A belt idler needs a fixed axle that carries up to 1.3 kN across a fork. From the middle, the fork's arms reach from 17.15 to 29.5 mm on each side, with 10 mm holes in line. The idler's two bearings have 10 mm bores, and their middles lie 12 mm from the centre. The axle must go in from one side and come out again for a bearing change, and it must not wander sideways. Six hundred are made a year.

Each bearing puts 650 N on the axle 12 mm from the middle, and each arm answers at about 23.3 mm. The bending moment is 650 × 11.3 = 7,350 N mm, and on 10 mm diameter that gives 75 MPa. C45 carries this without hardening.

I turn it from bar and grind it to 9.99 mm over its whole length, so that it slides through both arms and both bearings. No shoulder is needed, and it can go in from either side.

Two circlips outside the fork hold it. Their grooves are 9.6 mm across and 1.1 wide and begin 29.6 mm from the middle, 0.1 mm outside the arms. The length of 64 mm leaves a 1.3 mm land beyond each groove, and 0.5 mm chamfers lead the axle into the holes.

CAD program (FreeCAD, mm):

```python
"""Idler axle."""

import FreeCAD as App
import Part
from FreeCAD import Vector

LEAD_IN = 0.5
BEARING_6000 = (10, 26, 8)
FORK_W = 59
AXLE_L, AXLE_D, AXLE_CLIP_AT = 64, BEARING_6000[0] - 0.01, FORK_W / 2 + 0.1
AXLE_GROOVE_D = 9.6
AXLE_GROOVE_W = 1.1
SIDES = (-1, 1)

axle = Part.makeCylinder(AXLE_D / 2, AXLE_L, Vector(0, 0, -AXLE_L / 2))
axle = axle.makeChamfer(LEAD_IN, [e for e in axle.Edges if isinstance(e.Curve, Part.Circle)])
for s in SIDES:
    base = Vector(0, 0, s * (AXLE_CLIP_AT + AXLE_GROOVE_W / 2) - AXLE_GROOVE_W / 2)
    ring = Part.makeCylinder(AXLE_D, AXLE_GROOVE_W, base)
    ring = ring.cut(Part.makeCylinder(AXLE_GROOVE_D / 2, AXLE_GROOVE_W, base))
    axle = axle.cut(ring)

result = axle
Part.show(result)
```
